The lid of a bench instrument hangs on two pins and is braked by friction, so that it doesn't slam.

- Datum: the hinge axis (x) and the point where the first washer begins (x = 0, lid toward +x).
- On the pin, in this order: a rubber washer, the lid's lug (2.6 mm thick, 8.7 mm bore) and a second rubber washer. The washers are 15 mm outside, 8.3 mm inside and 3 mm thick.
- Each washer must end up 2.5 mm thick, however hard the assembler tightens.
- The pin lies in a dip of a plastic housing, from x = -33 to 0: floor 7.5 mm below the axis, between ribs 15.2 mm apart. Blind holes of 3.2 mm, 18 mm deep, are in the floor at x = -9 and -27. Access is from above only.
- Misuse of the open lid pulls the lug with 290 N, square to the axis.
- It must not rust when wiped with ethanol or water. 4,000 a year.

The brake depends on one length: 2.6 + 2 x 2.5 = 7.6 mm from shoulder to end. I turn the journal to that length. A washer drawn tight on its end face by an M5 screw then squeezes both rubbers to 2.5 mm, whatever the torque.

The body is 15 mm square bar, 32 mm long. Its flat sides lie between the ribs and stop it from turning with the lid, and its end face is the shoulder for the first washer. Two 4.2 mm holes through it let tapping screws hold it down from above.

The journal is 8.5 mm thick, which gives 0.2 mm of play in the lug. With 290 N at the lug's middle, 3.8 mm out, the bending moment is 1,100 N mm. At the shoulder the M5 thread hollows the section, and the stress is 1,100 / 53 = 21 MPa, which is low for any steel. So I choose 303 stainless because it machines easily and needs no plating.

CAD program (CadQuery, mm):

```python
"""Hinge pin. Square bar along x with a turned journal, whose length sets the washers' squeeze; its shoulder is at x = 0."""

import cadquery as cq

LUG_T = 2.6
FRICTION_T = 3
SQUEEZE = 0.5
PIN_D = 8.5
PIN_JOURNAL = LUG_T + 2 * (FRICTION_T - SQUEEZE)
PIN_THREAD = 8.5
PIN_BAR = 15
PIN_TAIL = 32
PIN_HOLES = (-9, -27)
PIN_HOLE = 4.2

bar = cq.Workplane("XY").box(PIN_TAIL, PIN_BAR, PIN_BAR).translate((-PIN_TAIL / 2, 0, 0))

pin = (
    cq.Workplane("YZ")
    .circle(PIN_D / 2)
    .extrude(PIN_JOURNAL)
    .faces(">X")
    .edges()
    .chamfer(0.3)
    .union(bar)
    .faces(">Z")
    .workplane(origin=(0, 0, 0))
    .pushPoints([(x, 0) for x in PIN_HOLES])
    .hole(PIN_HOLE)
    .faces(">X")
    .workplane(origin=(0, 0, 0))
    .hole(5, PIN_THREAD)  # M5
    .faces(">X")
    .workplane(origin=(0, 0, 0))
    .hole(4.2, PIN_THREAD + 1.5)
)

result = pin
```
